- Two of these hold a steering servo on its side above a car's floor plate, one at each pair of lugs. One shape should serve both ends. 4,000 a year.
- Datum: the floor's top, and the upright rear face of the servo's lugs.
- Lugs: M3 screws at 6 and 16 mm above the floor, in one upright line. The servo's case passes rearward 4.55 mm to one side of that line.
- Floor: 3.4 mm holes at 12 and 19.5 mm behind the lug face, on the same line.
- Overhead: a 2 mm plate with its underside at 22 mm. It has a slot 8 mm wide and 3.6 mm front to back, centred 0.2 mm behind the lug face. It may steady the part, but must drop on freely.
- Load: when the servo stalls at full lock, its rod pulls sideways with 126 N, 18 mm above the floor and 26 mm ahead of the lug face. The two lug lines are 49.5 mm apart.

A plain angle does the job: a foot on the floor and an upright behind the lugs. It is laser cut from 1.5 mm steel S355MC, bent once and zinc plated. Being symmetrical, it fits either end.

The case sets the width. At 8.5 mm the bracket clears it by 0.3 mm and keeps 2.55 mm beside each 3.4 mm hole.

The rod's pull also twists the servo about an upright axis: 126 × 26 / 49.5 = 66 N on each bracket, fore or aft. At a mean height of 11 mm that puts 730 N mm on a section of 3.2 mm³, or 228 MPa. Aluminium 5052-H32 yields at about 193, so in that sheet the bracket would need a prop overhead.

The upright stops at 21 mm, below the overhead plate. A tongue 4.5 mm wide goes on to 23.5 mm and stands loosely in the slot. If the servo rocks back, the tongue meets the slot's edge after 0.5 mm; forward, only after 1.6 mm.

That is too late for a prop. The twist always pushes one of the two brackets forward, and even in aluminium 66 N would lean its tongue by less than 1 mm, so the bracket would stay bent. Hence the steel: it yields at 355 MPa and carries the 228 MPa without a prop. The tongue only limits how far a harder knock can bend a bracket back. The test at stall is still to be done.

The lowest upright hole begins only 1.3 mm above the bend, so it is drilled after bending and before plating.

The part in build123d (millimetres):

```python
"""Servo bracket."""

from build123d import *

SHEET, THIN = 2, 1.5  # the bracket is of the thin one, in steel S355MC: aluminium 5052-H32 would yield at stall
M3_CLEAR = 3.4
CHASSIS_Z = 19
FLOOR_Z = CHASSIS_Z + SHEET
SERVO_Z = 32
SERVO_ROWS = 10
BRACKET_W, BRACKET_H, BRACKET_FOOT, BRACKET_HOLES_Y = 8.5, 21, 24, (12, 19.5)
TONGUE_W, TONGUE_TOP = 4.5, 23.5
CUT = Mode.SUBTRACT


def around(middle, width):
    return middle - width / 2, middle + width / 2


def bend(centre, first, second, length, t):
    """A right-angle bend about centre, between two outward directions."""
    with BuildSketch(Plane(centre, x_dir=first, z_dir=Vector(first).cross(Vector(second)))) as section:
        Circle(2 * t)
        Circle(t, mode=CUT)
        Rectangle(2 * t, 2 * t, align=Align.MIN, mode=Mode.INTERSECT)
    extrude(section.sketch, amount=length / 2, both=True)


def bracket_rows():
    return around(SERVO_Z - FLOOR_Z, SERVO_ROWS)


def bracket_leg(length, holes, tongue=0):
    """With its origin at the end of the bend; length, holes and tongue count from the bracket's outer corner."""
    root = 2 * THIN
    with BuildSketch() as leg:
        Rectangle(BRACKET_W, length - root, align=(Align.CENTER, Align.MIN))
        fillet(leg.vertices().group_by(Axis.Y)[-1], 1)
        if tongue:
            Rectangle(TONGUE_W, tongue - root, align=(Align.CENTER, Align.MIN))
            fillet(leg.vertices().group_by(Axis.Y)[-1], 1)
        with Locations(*[(0, at - root) for at in holes]):
            Circle(M3_CLEAR / 2, mode=CUT)
    return leg.sketch


root = 2 * THIN
with BuildPart() as bracket:
    extrude(Pos(0, root) * bracket_leg(BRACKET_FOOT, BRACKET_HOLES_Y), amount=THIN, dir=(0, 0, 1))
    bend((0, root, root), (0, -1, 0), (0, 0, -1), BRACKET_W, THIN)
    extrude(Plane.XZ * Pos(0, root) * bracket_leg(BRACKET_H, bracket_rows(), TONGUE_TOP), amount=THIN, dir=(0, 1, 0))

result = bracket.part
```
